Wanted: a left-handed propeller for a reversible underwater thruster that gives up to 35 N at 4,200 rpm and 0.3 N m, with peaks of 0.45 N m. It runs in a duct of 76 mm bore. From the flat collar face it sits against, 18 mm across, the duct reaches 11 mm back and 30 mm forward. The shaft is 5 mm thick; a cross pin, 2 mm thick and 14 mm long, lies 2 mm ahead of that face. The M5 thread runs from 12 to 22 mm, for a 15 mm washer, 1 mm thick, and a lock nut 6.2 mm high that pulls with about 1,000 N. It must come off by hand, and lives in fresh and sea water. Four are needed a year.

Twisted blades at four a year point to printing, and sintered PA12 is tough enough. Three blades, 73 mm across, leave 1.5 mm to the duct. The pitch is 52 mm, 3.6 m/s at full speed. Since it runs both ways, the blade section is a plain ellipse, alike at both edges.

At the hub each blade is about 16 mm wide and 3.1 mm thick. A third of the thrust and torque bends it there with 12 MPa, or 18 at the peak.

The hub is 20 mm across and 13 mm long, 1 mm past the start of the thread, so the nut can pull tight; washer and nut then end at 20.2 of 22 mm. Under the washer the nylon bears 6.5 MPa.

A slot 2.6 mm wide and 3.6 mm deep takes the pin. Its floor clears the pin by 0.6 mm, so the clamping force goes to the collar and the pin carries only torque. The 5.1 mm bore is drilled to size and slides off by hand.

The model, in CadQuery:

```python
"""Left propeller. It turns about z; the collar's face lies at z = 18, and forward is +z."""

import math
import cadquery as cq

SLIDE = 0.6  # the pin's play in its printed slot: on length and width, and at the floor
PROP_BORE = 5.1
PIN_D = 2
PIN_L = 14
PIN_Z = 20
PROP_D, PROP_PITCH, PROP_HUB_D, PROP_Z, PROP_L, BLADES = 73, 52, 20, 18, 13, 3
BLADE_SECTIONS = [(8, 14, 3.2), (16, 21, 2.8), (24, 26, 2.2), (31, 25, 1.8), (37, 16, 1.5)]  # radius, chord, thickness

hand = -1

middle = PROP_Z + PROP_L / 2
sections = [
    cq.Workplane("YZ", origin=(radius, 0, middle))
    .ellipse(chord / 2, thickness / 2, rotation_angle=hand * math.degrees(math.atan(PROP_PITCH / (2 * math.pi * radius))))
    .val()
    for radius, chord, thickness in BLADE_SECTIONS
]
blade = cq.Workplane(obj=cq.Solid.makeLoft(sections)).intersect(
    cq.Workplane("XY").circle(PROP_D / 2).extrude(2 * middle)
)

prop = (
    cq.Workplane("XY", origin=(0, 0, PROP_Z))
    .circle(PROP_HUB_D / 2)
    .extrude(PROP_L)
    .faces(">Z")
    .chamfer(1)
    .faces(">Z")
    .workplane()
    .hole(PROP_BORE)
)
for i in range(BLADES):
    prop = prop.union(blade.rotate((0, 0, 0), (0, 0, 1), 90 + i * 360 / BLADES))

slot = (
    cq.Workplane("XY", origin=(0, 0, PROP_Z - 1))
    .rect(PIN_L + SLIDE, PIN_D + SLIDE)
    .extrude(PIN_Z + PIN_D / 2 + SLIDE - (PROP_Z - 1))
)
prop = prop.cut(slot)  # shuts the drive pin in; its floor clears the pin, which bears only torque

result = prop
```
